A plastic pocket handle sits in an opening in a 1 mm steel cabinet side. We need the piece behind the panel that keeps it there.

Datum: the panel's outer face, depth measured inward, heights from the handle's centre. The opening is 86.3 wide and 28.3 high. The handle's rim, 94 × 36, rests on the outside. Its pocket is 28 high and 20 deep. Two bosses on the back end at depth 29, 22 mm either side of centre, with pilot holes for 3.5 mm tapping screws. Inside the cabinet there is room to a depth of 40.

One person lifts with 200 N, upward on the pocket's roof, up to 18 mm deep. The handle must not tip out or rattle. Two handles a unit make 2,000 pieces a year; dry, warm air.

The lift tries to tip the handle: 200 N × 18 mm = 3.6 N·m. The strap resists by pressing on the panel's inside while the rim presses outside.

It is a U of 1.5 mm galvanised sheet, 70 mm long, laser cut and bent. Its legs stand 16 mm above and below centre. That clears the 28 mm pocket and puts their edges on the panel, 1.1 mm beyond the opening and under the rim. The leg edges stop at depth 1 and the web's near face is at 29.5, which leaves 0.5 mm between it and the bosses, so that the screws hold the panel between legs and rim. A web at 29 would leave them nothing to squeeze: it would lie on the bosses while the legs only touched the panel, and a strap bent 0.2 mm short would let the handle rattle by as much. Here such a strap still has 0.3 mm in hand. The screws are tightened until the handle sits firm; the gap need not close, and forcing it shut would strain the handle's plastic.

The handle tips about the middle of the rim's lower strip, and the screws hold it 16 mm higher: 3.6 N·m / 16 mm = 225 N on the strip and on the two screws together. Each leg takes half, about 112 N. The web bends most along the screw line: 112 × 16 mm over 62 mm of sheet left beside the holes gives about 77 MPa, which mild sheet bears.

Two 4 mm holes pass the screws.

The model, in build123d:

```python
"""Handle strap. Screwed to the handle's back, it clamps the side panel between its legs and the handle's rim.

The origin is at the handle's centre on the panel's outer face: x runs along the strap, y is up, and depth runs along -z.
"""

from math import radians, tan
from build123d import *

SKIN = 1
SHEET = 1.5
HANDLE = (94, 36)
POCKET = (86, 28)
POCKET_DEPTH = 20
SQUEEZE = 0.5  # the gap between bosses and web, which lets the screws press the legs on the panel
HANDLE_BOSS, HANDLE_BOSSES, STRAP_L = (7.5, 2.8, 9), [(x, 0, -POCKET_DEPTH) for x in (-22, 22)], 70
CUT = Mode.SUBTRACT


def bent(radius, *points):
    """Straight runs through the points, with a bend at each corner."""
    here, *rest = map(Vector, points)
    with BuildLine() as line:
        for corner, beyond in zip(rest, rest[1:]):
            a, b = (corner - here).normalized(), (beyond - corner).normalized()
            setback = radius * tan(radians(a.get_angle(b) / 2))
            run = Line(here, corner - a * setback)
            here = TangentArc(run @ 1, corner + b * setback, tangent=a) @ 1
        Line(here, rest[-1])
    return line.wire()


def folded(plane, path, span, t=SKIN, radius=None):
    """Sheet folded along a middle line, between two offsets of the plane."""
    with BuildPart() as p:
        with BuildSketch(plane.offset(span[0])):
            trace(bent(radius or 1.5 * t, *path), t)
        extrude(amount=span[1] - span[0], dir=plane.z_dir)
    return p.part


def pierce(places, d, reach=5):
    """Round holes through the wall at each place of the piece being built."""
    with Locations(*places):
        Cylinder(d / 2, 2 * reach, mode=CUT)


y, back = (POCKET[1] + HANDLE[1]) / 4, -POCKET_DEPTH - HANDLE_BOSS[2] - SQUEEZE - SHEET / 2
with BuildPart() as p:
    add(folded(Plane.YZ, [(-y, -SKIN), (-y, back), (y, back), (y, -SKIN)], (-STRAP_L / 2, STRAP_L / 2), SHEET))
    pierce([(x, 0, back) for x, _, _ in HANDLE_BOSSES], 4)

result = p.part
```
